A plastic flap in a pet-waste bin opens and shuts by gravity as the bin is turned over. Alone it shuts too late, so it needs a weight high above its hinge.
- The flap has two eyes in line, 4.92 mm in bore, each about 3.3 mm thick; their outer faces are 120 mm apart.
- At least 15 g must lie on the eyes' axis, spread evenly between them.
- The weight goes in from one side, in one push, and has to stay put for five years without glue while the flap swings about five times a day.
- It sits among damp clumps and urine, and a bag hangs near its ends, so nothing sharp may stick out.
- Make 50,000 a year.

The weight and the place call for a dense metal that urine doesn't rust: stainless steel 304.

A rod through both eyes does the job. At 5 mm across it is 0.08 mm larger than the bores, so it grips the plastic when pressed in. A square leading end would catch on the bores or shave them, so that end has a 0.5 mm chamfer: its tip is 4 mm across, and enters them with 0.92 mm to spare. At 120 mm long it ends flush with the far eye's outer face, and no stub reaches the bag. Its volume is 2.4 cm³, which gives 19 g against the 15 asked.

One end has a flat head, 7 mm across and 1.5 mm thick. It stops the rod at the right depth and keeps it from working through the eyes. The other way, the press fit holds it, helped by a knurl under the head, which isn't drawn. The head stands out 1.5 mm beside the bag, and a square edge there would be sharp, which the brief forbids: its outer edge is rounded to a 0.5 mm radius.

Rod and head are formed from wire in one cold-heading operation, which also rounds the head's edge. The chamfer is cut on the other end afterwards, as on many bolts. Turning the same shape from 7 mm bar would cut away about half the steel.

The part in CadQuery (millimetres):

```python
"""Ballast rod."""

import cadquery as cq

ROD_D, ROD_L, ROD_HEAD = 5, 120, (7, 1.5)  # ballast, knurled under its head
ROD_CHAMFER, ROD_HEAD_R = 0.5, 0.5  # lead-in for the bores, and the head's edge beside the bag

head_d, head_h = ROD_HEAD

result = (
    cq.Workplane("XY", origin=(0, 0, -ROD_L / 2))
    .circle(ROD_D / 2)
    .extrude(ROD_L)
    .union(cq.Workplane("XY", origin=(0, 0, ROD_L / 2)).circle(head_d / 2).extrude(head_h))
    .faces("<Z")
    .edges()
    .chamfer(ROD_CHAMFER)
    .faces(">Z")
    .edges()
    .fillet(ROD_HEAD_R)
)
```
